This rod joins a damper's piston to an eye on a swinging arm. Distances are in mm from the eye's centre, damper closed.

- Eye: a flat at 13, for welding.
- Boot: a rubber collar, 8.55 mm bore and 3 mm long, to be held between 14 and 18.
- Guide: lined bush for a 10 mm rod, from 37 to 49, with a lip seal in front of it. The rod is threaded through both from the piston's end.
- Valve disc: 0.2 mm thick, 5.4 mm hole, front face at 105. It must bend freely toward the eye from a radius of about 4 mm outward.
- Behind it a piston, 12 mm long with a 5.2 mm hole, and an M5 locknut 6.2 mm high. Nothing may reach 129.
- Stroke 28.4 mm outward. Pull 1.07 kN, with 335 N sideways at the eye when closed and 258 N when drawn out.
- 100,000 a year.

Bending decides the diameter. Drawn out, the guide's middle is 71.4 mm from the eye: 258 x 71.4 = 18.4 Nm, or 191 MPa in the 9.94 mm of steel under a 10 mm rod's chrome. An 8 mm rod would have 366 MPa.

C45 is turned, induction hardened, ground to 9.94 mm and chromed up to 10 mm, which gives the seal a hard, smooth surface. The end toward the eye is left plain and full size for the weld.

A neck 9 mm across, from 14 to 17.7, holds the boot's collar. One side slopes and the other is square, so the collar cannot slip toward the guide.

At 105 the rod narrows over a 3 mm cone to a 7 mm shoulder. A full-size shoulder would clamp the disc out to 5 mm radius; this one leaves it free from 3.5 mm. The cone also leads the rod into seal and bush. A 5 mm stem, 21 mm long, carries disc, piston and nut, and ends at 126.

The part in CadQuery (millimetres):

```python
"""Rod."""

import cadquery as cq

EYE_D = 28
EYE_FLAT = 1  # takes the whole end of the rod
ROD_D = 9.94
STEM_D = 5
STEM_L = 21
ROD_SHOULDER = -105
NECK_D, NECK_AT, NECK_RAMP, NECK_L, SHOULDER_D, LEAD_IN = 9, -14, 1.2, 3.7, 7, 3  # the rod's neck holds the boot, its shoulder the valve disc
ROD_TOP, ROD_TIP = EYE_FLAT - EYE_D / 2, ROD_SHOULDER - STEM_L

r, stem, neck = ROD_D / 2, STEM_D / 2, NECK_D / 2

result = (
    cq.Workplane("XZ")
    .moveTo(0, ROD_TIP)
    .lineTo(stem - 0.6, ROD_TIP)
    .lineTo(stem, ROD_TIP + 0.6)
    .lineTo(stem, ROD_SHOULDER - 0.2)
    .tangentArcPoint((0.2, 0.2))
    .lineTo(SHOULDER_D / 2, ROD_SHOULDER)
    .lineTo(r, ROD_SHOULDER + LEAD_IN)
    .lineTo(r, NECK_AT - NECK_L)
    .lineTo(neck + 0.4, NECK_AT - NECK_L)
    .tangentArcPoint((-0.4, 0.4))
    .lineTo(neck, NECK_AT - NECK_RAMP)
    .lineTo(r, NECK_AT)
    .lineTo(r, ROD_TOP)
    .lineTo(0, ROD_TOP)
    .close()
    .revolve(360, (0, 0), (0, 1))
)
```
